Two of these close the ends of a spirit level's tube on a brass telescope, so 2,000 are needed a year. Distances are from the tube's end face.

- The tube is 13 mm outside, threaded inside 11.5 x 0.5 mm to a depth of 4.5 mm.
- The glass vial inside starts 6.5 mm in. The cap must not touch it.
- The vial may have to be reset or changed, so the cap must come off without a tool.
- The telescope's barrel passes 9 mm below the tube's centre line.
- It carries no load beyond the fingers' grip, and is on show indoors.

Fingers are the only tool, so the rim has to offer them something. It is 13.4 mm across, which stands 0.2 mm proud of the tube all round, and it is knurled. It is only 1 mm thick and looks like a neat end to the tube. It still clears the barrel by 2.3 mm.

Behind the rim, a solid plug reaches 3.5 mm into the tube and ends 3 mm short of the vial. The first 1 mm is relieved to 10.7 mm, so that the thread can run out and the rim seats flat on the tube's end. That leaves 2.5 mm of thread, or five turns, enough for a cap that carries nothing.

The cap is turned from brass C360 bar: thread and knurl first, then the outer face after parting off.

CAD program (CadQuery, mm):

```python
"""Level cap. It screws in by its knurled rim, so that the vial can be reset or changed."""

import cadquery as cq

EDGE = 0.3  # broken edges
LEVEL_CAP_D = 13.4
LEVEL_CAP_T = 1
PLUG_M = 11.5
PLUG_L = 3.5
PLUG_RELIEF_D = 10.7
PLUG_RELIEF = 1


result = (
    cq.Workplane("XY", origin=(0, 0, -PLUG_L))
    .circle(PLUG_M / 2)
    .extrude(PLUG_L - PLUG_RELIEF)
    .faces("<Z")
    .edges()
    .chamfer(EDGE)
    .faces(">Z")
    .workplane()
    .circle(PLUG_RELIEF_D / 2)
    .extrude(PLUG_RELIEF)
    .faces(">Z")
    .workplane()
    .circle(LEVEL_CAP_D / 2)
    .extrude(LEVEL_CAP_T)
    .faces(">Z")
    .edges()
    .chamfer(EDGE)
)
```
